Track rollers live in mud, and their lip seals need something better than a plain shaft to run on. Design the fixed collar that fills the space between a roller's bearing and the side plate.

From the roller's middle: the bearing's inner ring ends at 45 mm, and the side plate begins at 74 mm. Plate, collar and ring are clamped with 36 kN. The shaft is 20 mm in diameter. The bearing's inner ring is about 28.5 mm outside; touch nothing beyond it.

The seal is made for a 30 mm shaft and sits from 48 to 55 mm in a 47 mm bore. The roller's hub ends at 55 mm, inside a recess at least 76 mm wide. The roller turns at about 120 rpm; the collar does not. 3,200 a year.

The collar has three jobs: a seal track, a mud guard and a spacer under 36 kN. One turned piece of C45 does all three.

The seal runs on a 30 mm land, induction hardened and ground, so that grit in the lip wears it slowly. A 0.3 mm relief beside the flange lets the wheel grind the full land. The nose tapers over 2.5 mm, which leads the seal's lip on and narrows the end face to 27.5 mm, so it presses on the inner ring only. That face carries 36,000 / 241 = about 150 MPa.

The flange is 50.8 mm in diameter and starts at 56 mm. It overlaps the 47 mm seal bore and leaves a 1 mm gap to the turning hub, which keeps most of the mud off the lip. It is solid through to the plate, 18 mm, and gives the joint a broad foot. The bore is 20.2 mm, to slide over the shaft.

CAD program (build123d, mm):

```python
"""Roller collar."""

from build123d import *

INSIDE = 148                       # between the side plates
WALL_U = INSIDE / 2
HUB_W = 110
ROLLER_BEARING = (20, 47, 14)
CLIP_U = 45
ROLLER_COLLAR = (30, 50.8)
COLLAR_PLAY, COLLAR_LEAD_IN, COLLAR_RELIEF = 0.2, (1.25, 2.5), (0.3, 1.1)
FLANGE_U = HUB_W / 2 + 1


def section(*corners):
    """Half section of a round piece; a corner is (radius, z) or (radius, z, fillet)."""
    with BuildSketch(Plane.XZ) as sketch:
        Polygon(*[corner[:2] for corner in corners], align=None)
        for r, z, radius in [corner for corner in corners if len(corner) == 3]:
            fillet(sketch.vertices().sort_by_distance((r, z, 0))[0], radius)
    return sketch.sketch


bearing = ROLLER_BEARING
collar = ROLLER_COLLAR

bore, land, rim = (bearing[0] + COLLAR_PLAY) / 2, collar[0] / 2, collar[1] / 2
(lead_r, lead_l), (relief_r, relief_l) = COLLAR_LEAD_IN, COLLAR_RELIEF
with BuildPart() as part:
    revolve(section((bore + 0.5, CLIP_U), (land - lead_r, CLIP_U), (land, CLIP_U + lead_l), (land, FLANGE_U - relief_l),
                    (land - relief_r, FLANGE_U - relief_l), (land - relief_r, FLANGE_U), (rim, FLANGE_U), (rim, WALL_U - 0.5), (rim - 0.5, WALL_U),
                    (bore, WALL_U), (bore, CLIP_U + 0.5)), Axis.Z)

result = part.part
```
